At each end of a robot's swing, a steel pin under the turntable pushes a steel dog aside. Please design the loose bush between them. It should keep steel off steel and roll along the dog instead of scraping.

Measure from the turntable's face, downward. The pin is 40 mm thick and 55 mm long to the underside of its head; the head is 46 mm across. The dog's side is flat and reaches from 34 mm down to 68 mm, past the head, so it touches the bush from 34 mm down to the head. They meet at up to 0.7 m/s, and the drive can then press with 27 kN. In a harder crash the pin bends, and pin and bush are both replaced. Every millimetre on the bush's radius costs swing.

It hangs in the open, in dust and splashes, without lubrication. 300 a year, plus spares.

The bush is turned from aluminium bronze rod, CuAl10Ni5Fe4. Acetal runs dry on steel, takes knocks and does not rust, but the drive would press it flat.

The bore is 40.2 mm, loose enough to turn on the pin. The length is 54.4 mm, which leaves 0.6 mm of end play between turntable and head; the head also keeps the bush on.

The outside is 47 mm. Pressed against the pin, the bush still stands about 0.4 mm proud of the 46 mm head, so the dog meets bronze first. The wall comes to 3.4 mm.

Under the drive's full push the dog bears on about 20 mm of length, since a chamfer takes 0.8 mm at the head. On the pin that gives 27,000 / (40 × 20) = 34 MPa, which even acetal would carry for a short time.

On the dog's side acetal would not hold. The flat dog meets the round bush along a strip. Once an acetal bush has given the 0.4 mm down to the head, that strip is 2 × √(0.4 × 46.6) = 8.6 mm wide, and the pressure is 27,000 / (8.6 × 20) = 157 MPa. Acetal yields at about 100 MPa, so from about 17 kN it would be pressed flat and the dog could land on the steel head.

The bronze yields at about 300 MPa: the strip is then 27,000 / (300 × 20) = 4.5 mm wide and the dent 4.5² / (4 × 47) = 0.11 mm deep, well short of the head. It does not rust either. Beside it the steel pin rusts faster where splashes stay, so the bush is turned by hand at each service, and pin and bore are cleaned if it sticks. Run dry, it wears faster than acetal, but the bush turns less than half a turn at each end of the swing, so it can do without grease.
 A crash that bends the pin will crush the bush, and the brief allows for that.

CAD program (CadQuery, mm):

```python
"""Stop sleeve. z = 0 is the turntable's face, and z points down."""

import cadquery as cq

STOP_D = 40
STOP_REACH = 55
LEAD_IN = 0.8

# Aluminium bronze CuAl10Ni5Fe4; the dog would press acetal flat
result = (
    cq.Workplane("XY", origin=(0, 0, 0.6))
    .circle(47 / 2)
    .circle((STOP_D + 0.2) / 2)
    .extrude(STOP_REACH - 0.6)
    .edges("%CIRCLE")
    .chamfer(LEAD_IN)
)
```
